Inside an outdoor meter socket, each incoming live cable ends in a lug that needs an insulating stand on the earthed steel back. Heights are from the back's inner face, and other sizes from the lug's bolt axis.

- A copper bar, 25 x 4 mm, arrives from the left with its underside 39.5 mm up. The lug sits on it, 30 mm wide and 31 mm long up and down.
- An M6 bolt from behind clamps bar and lug through a steel bush 11 mm across and 4.2 mm long, with a 14 mm flange.
- The cable screw is tightened to 28 N m, which tries to twist the lug on its bolt.
- M6 studs stand on the back 35 mm above and below the axis.
- Behind one of the two, a second live bar runs left to right on the axis. In its sleeve it is 27 mm wide and lies 7 to 13 mm up.
- The lug runs warm at 200 A and 600 V.
- With two in each socket, we need 120,000 a year.

Torque governs this part. Two ribs, 7 mm thick and 8 mm high, stand above and below the lug with 0.3 mm of play. They reach 4 mm up its ends. Over their 28 mm length each takes about 28 / 0.028 = 1 kN. I estimate 56 MPa in the moulding against 60 allowed, so this must be tested. The studs, 70 mm apart, then carry 28 / 0.07 = 400 N each.

The body is a hollow tower 39.5 mm high with 7 mm walls. The hollow gives access to the bolt from behind. The web under the bar is 4.0 mm thick and the bush 4.2 mm long, so the bolt's force doesn't pass through the moulding.

An arch 31 mm wide and 17 mm high lets the sleeved bar through. The foot is 6 mm thick and reaches out to the studs.

The support is compression-moulded in BMC, which doesn't soften beside a warm lug. Its tower has 3 degrees of draft.

CAD program (build123d, mm):

```python
"""Support. The insulator under a line lug."""

from math import radians, tan
from build123d import *

T = 1.5
PLAY = 0.3  # between pieces that slide or drop into each other
M6_CLEAR = 6.6
DRAFT = 1
WEB = 4
BUSH_HOLE = 11.2
LUG_L = 31
SUPPORT_Z = 41
SUPPORT, SUPPORT_WALL, SUPPORT_DRAFT = (36, 54), 7, 3
SUPPORT_FOOT, SUPPORT_FOOT_H, SUPPORT_STUD_Y = (30, 88), 6, (-35, 35)
SUPPORT_H, RIB_L, RIB_H, ARCH, ARCH_R = SUPPORT_Z - T, 28, 8, (31, 17), 5
UP = (Align.CENTER, Align.CENTER, Align.MIN)


def cored(places, d, height):
    """Moulded holes that widen upward."""
    with Locations(places):
        Cone(d / 2, d / 2 + height * tan(radians(DRAFT)), height, align=UP, mode=Mode.SUBTRACT)


def support_tower(height):
    with BuildPart() as tower:
        with BuildSketch():
            RectangleRounded(*SUPPORT, 5)
        extrude(amount=height, taper=SUPPORT_DRAFT)
    return tower.part


width, length = SUPPORT
with BuildPart() as support:
    add(support_tower(SUPPORT_H))
    with BuildSketch():
        RectangleRounded(*SUPPORT_FOOT, 5)
    extrude(amount=SUPPORT_FOOT_H, taper=SUPPORT_DRAFT)
    with BuildSketch(Plane.XY.offset(SUPPORT_H)):  # ribs beside bus and lug take the wire screw's torque
        with GridLocations(0, LUG_L + 2 * PLAY + SUPPORT_WALL, 1, 2):
            Rectangle(RIB_L, SUPPORT_WALL)
    extrude(amount=RIB_H, taper=DRAFT)
    with BuildSketch():
        RectangleRounded(width - 2 * SUPPORT_WALL, length - 2 * SUPPORT_WALL, 3)
    extrude(amount=SUPPORT_H - WEB, taper=SUPPORT_DRAFT, mode=Mode.SUBTRACT)
    with BuildSketch(Plane.YZ) as arch:  # for the sleeved bus
        Trapezoid(*ARCH, 90 - DRAFT, align=(Align.CENTER, Align.MIN))
        fillet(arch.vertices().group_by(Axis.Y)[-1], ARCH_R)
    extrude(amount=width, both=True, mode=Mode.SUBTRACT)
    cored([(0, 0, SUPPORT_H - WEB)], BUSH_HOLE, WEB)
    cored([(0, y) for y in SUPPORT_STUD_Y], M6_CLEAR, SUPPORT_FOOT_H)

result = support.part
```
